Six shafts a year are needed for flooded 3000 rpm boat motors, two in each boat. The shaft keeps the rotor centred and holds it against 25 N of astern thrust; drive torque goes from the rotor straight to the propeller. Measure forward from the aft face of the rotor's end bell. The bell has a 4 mm bore, 6 mm long. Plain plastic bushes of 4 mm bore lie at 6.1 to 10.1 mm and 33.6 to 37.6 mm, lubricated only by lake water. A 4 mm bore thrust collar with a set screw occupies 37.7 to 43.7 mm. Behind the bell, the propeller leaves an 8 mm hole for whatever projects. The rotor must come apart from the front bush without a press.

Lake water reaches everything, so the shaft is stainless 316, turned from bar and ground where it runs. The journal is 3.94 mm, which gives 0.06 mm of play in the bushes for a water film.

The last 5 mm under the head are 3.98 mm. That is a sliding fit in the bell, held by retaining compound, and a 1 mm taper leads it in. No press force goes near the bearings.

A 6 x 2 mm head stops against the bell's aft face and takes the astern thrust positively; it clears the propeller's 8 mm hole. The 25 N puts only 2 MPa into the 12.2 mm² shank. The shank is 44 mm long, so it passes fully through the collar with 0.3 mm to spare. Grinding journal and head shoulder in one holding keeps the bell square to the axis.

The model, in FreeCAD:

```python
"""Shaft. Runs in the bushes. It slides into the end bell up to its head, which takes the thrust astern, and is set in retaining compound.
z = 0 is its forward end, and z points aft: the bell's aft face lies at z = 44."""

import FreeCAD as App
import Part
from FreeCAD import Vector

SHAFT_D, SHAFT_PLAY, SHAFT_SHANK = 4, 0.06, 44
SHAFT_SEAT_PLAY, SHAFT_LEAD_IN = 0.02, 1  # a sliding fit in the end bell, for retaining compound
SHAFT_HEAD_D, SHAFT_HEAD_T = 6, 2
BELL_T = 6
BREAK = 0.3  # chamfer on turned edges


def half_section(*corners):
    """(radius, z) corners of a piece that is round about z."""
    points = [Vector(r, 0, z) for r, z in corners]
    return Part.Face(Part.makePolygon(points + points[:1]))


journal, seat, head = (SHAFT_D - SHAFT_PLAY) / 2, (SHAFT_D - SHAFT_SEAT_PLAY) / 2, SHAFT_HEAD_D / 2
step, end = SHAFT_SHANK - BELL_T, SHAFT_SHANK + SHAFT_HEAD_T
shaft = half_section((0, 0), (journal - BREAK, 0), (journal, BREAK), (journal, step), (seat, step + SHAFT_LEAD_IN), (seat, SHAFT_SHANK),
                     (head, SHAFT_SHANK), (head, end - BREAK), (head - BREAK, end), (0, end)).revolve(Vector(0, 0, 0), Vector(0, 0, 1), 360)

result = shaft
Part.show(result)
```
